Inside a sealed tube of 146 mm bore, a pull-out rack carries two computers. I need its floor, one a year.

Datum: the floor's centre, x along the tube. It lies on two 10 mm square rails at y = -55 and 55, with M3 threads at x = -390, -130, 130 and 390. End plates stand at x = -420 and 420. At this height the tube is 137 mm wide.

Two card stacks stand at x = -200 and 0. Each has M3 screws at (-40, -42.85), (40, -42.85), (-36.2, 42.85) and (37.5, 42.85) from its centre. The same screws hold a drive tray beneath. A network switch, 95 x 66 mm, sits at x = 195, with M3 screws at 76 x 48 mm.

A stack with its drive weighs about 0.6 kg. Fans on top stir the air, which must also pass below the floor. A lead at the +x end bonds the floor to the circuit's ground. Dry inside.

The floor only has to hold hole positions and light loads, so it is flat 5052-H32 sheet, 1.5 mm thick, cut by laser in one pass with all its openings. It needs no coating in a dry tube, and must stay bare where the ground lead's lug is clamped, under the rail screw at (390, -55).

It measures 834 x 120 mm. That leaves 3 mm to each end plate and covers both rails to their outer edges, while staying well inside the 137 mm.

Twenty 3.4 mm holes take M3 screws: eight for the rails, eight for the stacks, four for the switch. The stack screws lie 12 mm inboard of the rail screws' lines, so most of the weight goes nearly straight into the rails and the thin sheet hardly bends.

Six windows of 60 x 70 mm, between and beyond the equipment, let air pass to the underside and leads down to the drives. They also remove about 99 g. Their corners have 10 mm radii.

The model, in CadQuery:

```python
"""Rack deck."""

import cadquery as cq

CLEAR = {3: 3.4, 4: 4.5, 5: 5.5, 12: 12.2}  # clearance holes by thread size; this part uses only that for M3
RACK_RAIL_AT = (55, -30)
DECK_L, DECK_W, DECK_T, DECK_SCREWS_X = 834, 120, 1.5, (-390, -130, 130, 390)
DECK_WINDOW, DECK_WINDOWS_X = (60, 70), (-370, -290, -100, 100, 280, 360)
STACK_X = (-200, 0)
SWITCH_X = 195
SWITCH_HOLES = (76, 48)
PC104_HOLES = ((-40, -42.85), (40, -42.85), (-36.2, 42.85), (37.5, 42.85))


def corners(size):
    return [(a * size[0] / 2, b * size[1] / 2) for a in (-1, 1) for b in (-1, 1)]


RACK_RAILS = [(side * RACK_RAIL_AT[0], RACK_RAIL_AT[1]) for side in (-1, 1)]
DECK_SCREWS = [(x, y) for x in DECK_SCREWS_X for y, _ in RACK_RAILS]
STACK_BOLTS = [(at + x, y) for at in STACK_X for x, y in PC104_HOLES]
SWITCH_BOLTS = [(SWITCH_X + x, y) for x, y in corners(SWITCH_HOLES)]

windows = (
    cq.Workplane("XY")
    .pushPoints([(x, 0) for x in DECK_WINDOWS_X])
    .rect(*DECK_WINDOW)
    .extrude(DECK_T)
    .edges("|Z")
    .fillet(10)
)

deck = (
    cq.Workplane("XY")
    .box(DECK_L, DECK_W, DECK_T, centered=(True, True, False))
    .edges("|Z")
    .fillet(3)
    .faces(">Z")
    .workplane(origin=(0, 0, DECK_T))
    .pushPoints(DECK_SCREWS + STACK_BOLTS + SWITCH_BOLTS)
    .hole(CLEAR[3])
    .cut(windows)
)

result = deck
```
